- Middle reduction gear of a servo, on a fixed 1.5 mm pin. Heights are above the gear deck.
- The pin stands in a bridge that the gear must turn around: 6.6 mm across at the deck, narrowing slightly to height 4.5, then a 3.6 mm post to 6.6. The cover's thrust face is at 13.1.
- Input: nylon pinion, 9 teeth, module 0.35, 25 degrees, shift 0.4, tips 4.04 mm, height 1.6 to 4.3, centres 9.0 mm; ratio 4.67 : 1.
- Output: glass-filled nylon wheel, 28 teeth, module 0.5, 25 degrees, shift -0.3, tips 14.7 mm, height 9.7 to 12.9, centres 9.0 mm; ratio 3.5 : 1.
- Between these, a 7.1 mm pinion turns on the neighbouring axis, 9.0 mm away.
- End wall 8.1 mm from the axis.
- 78 mN m at stall, 730 rpm; greased, -20 to 60 C.
- Quantity: 200,000 a year.

The bridge stands where a gear's hub would be, so this gear becomes a bell. The 42-tooth wheel forms the rim, a 9.2 mm bell rises over the bridge, and the 8-tooth pinion sits on top. The bell's bore of 7.1 mm clears the bridge by about 0.35 mm a side, and outside it passes the neighbouring pinion by 0.8 mm.

Both partners are nylons, so I mould it in acetal, which runs well against them. The two sets of teeth share one half of the mould, and the other half hollows the bell.

The gear rides on the post's top through a small hub inside the bell. From there the 1.53 mm bore runs 6.3 mm up to the pinion's end, and that length keeps the gear upright.

The pinion sees 78 / 2 = 39 N over 3.2 mm of tooth width. An outward shift of 0.3 thickens its roots and leaves 0.76 mm of plastic round the bore.

The part in FreeCAD (millimetres):

```python
"""Second gear. Wheel, a bell that covers the bridge, and the pinion on top. Origin: underside, 2.0 above the gear deck.
GEAR_2_Z and BRIDGE_POST count from the base of the case, 22.6 below the deck."""

import math
import FreeCAD as App
import Part
from FreeCAD import Vector

FLOOR = 1.2
SHORT_DRAFT = 1.0
LEAD_IN = 0.3
MOTOR_CENTRES = 9.0


class Teeth:
    def __init__(self, count, shift, tip_d):
        self.count, self.shift, self.tip_d = count, shift, tip_d


class Mesh:
    def __init__(self, module, pressure_angle, centres, backlash, pinion, wheel):
        self.module, self.pressure_angle, self.centres = module, pressure_angle, centres
        self.backlash, self.pinion, self.wheel = backlash, pinion, wheel


MESH_2 = Mesh(0.35, 25, MOTOR_CENTRES, 0.05, Teeth(9, 0.4, 4.04), Teeth(42, -0.18, 15.4))  # gear 1 to gear 2
MESH_3 = Mesh(0.5, 25, MOTOR_CENTRES, 0.05, Teeth(8, 0.3, 5.2), Teeth(28, -0.3, 14.7))  # gear 2 to gear 3
TIP_CLEARANCE = 0.25  # in modules
GEAR_BORE = 1.53
END_PLAY, THRUST_D = 0.1, 3.6  # play at each thrust face
GEAR_2_Z, GEAR_2_WHEEL, GEAR_2_BELL, GEAR_2_H = 24.6, 2.0, 7.4, 11.0
BELL_D, BELL_WALL = 9.2, 1.05
BRIDGE_POST = 29.2


def section(points):
    """A half section (radius, height), to be revolved about Z."""
    return Part.Face(Part.makePolygon([Vector(r, 0, z) for r, z in points + points[:1]]))


def polar(radius, angle):
    return Vector(radius * math.cos(angle), radius * math.sin(angle), 0)


def involute_teeth(mesh, teeth, mate, first):
    """A spur gear's outline with full round roots; one tooth points to the angle first."""
    module, count, pressure = mesh.module, teeth.count, math.radians(mesh.pressure_angle)
    base_r = module * count / 2 * math.cos(pressure)
    tip_r, root_r = teeth.tip_d / 2, mesh.centres - mate.tip_d / 2 - TIP_CLEARANCE * module
    foot_r = max(base_r, root_r + module / 4)
    thickness = math.pi / 2 + 2 * teeth.shift * math.tan(pressure) - mesh.backlash / 2 / module
    involute = lambda angle: math.tan(angle) - angle
    half = lambda r: thickness / count + involute(pressure) - involute(math.acos(base_r / r))
    flank, step = [foot_r + (tip_r - foot_r) * share for share in (0, 0.12, 0.35, 0.65, 1)], 2 * math.pi / count
    points = [*[polar(r, -half(r)) for r in flank], Vector(tip_r, 0, 0), *[polar(r, half(r)) for r in reversed(flank)],
              polar(root_r, step / 2), polar(foot_r, step - half(foot_r))]
    outline = []
    for k in range(count):
        turn = App.Rotation(Vector(0, 0, 1), first + k * 360 / count)
        tooth = [turn.multVec(p) for p in points]
        outline += [Part.Arc(*tooth[i:i + 3]).toShape() for i in range(0, len(tooth) - 1, 2)]
    return Part.Face(Part.Wire(outline))


def pinion_teeth(mesh, toward):
    """The pinion of a mesh, with a tooth toward its wheel."""
    return involute_teeth(mesh, mesh.pinion, mesh.wheel, toward)


def wheel_teeth(mesh, toward):
    """The wheel of a mesh, with a gap toward its pinion."""
    return involute_teeth(mesh, mesh.wheel, mesh.pinion, toward + 180 / mesh.wheel.count)


hub, ceiling, bell_bore = BRIDGE_POST + END_PLAY - GEAR_2_Z, GEAR_2_BELL - FLOOR, BELL_D / 2 - BELL_WALL

wheel = wheel_teeth(MESH_2, 90).extrude(Vector(0, 0, GEAR_2_WHEEL))

bell_h = GEAR_2_BELL - GEAR_2_WHEEL
bell = Part.makeCone(BELL_D / 2, BELL_D / 2 - bell_h * math.tan(math.radians(SHORT_DRAFT)), bell_h, Vector(0, 0, GEAR_2_WHEEL))
bell = bell.makeFillet(0.8, [e for e in bell.Edges if e.BoundBox.ZMin > GEAR_2_BELL - 0.01])

pinion = pinion_teeth(MESH_3, 90).extrude(Vector(0, 0, GEAR_2_H - GEAR_2_BELL))
pinion.translate(Vector(0, 0, GEAR_2_BELL))

hollow = [(0, 0), (bell_bore, 0), (bell_bore - 0.1, ceiling - 0.3), (bell_bore - 0.4, ceiling), (THRUST_D / 2 + 0.1, ceiling), (THRUST_D / 2, hub),
          (GEAR_BORE / 2 + LEAD_IN, hub), (GEAR_BORE / 2, hub + LEAD_IN), (GEAR_BORE / 2, GEAR_2_H), (0, GEAR_2_H)]
gear = wheel.fuse(bell).fuse(pinion)
gear = gear.cut(section(hollow).revolve(Vector(0, 0, 0), Vector(0, 0, 1), 360))

result = gear
Part.show(result)
```
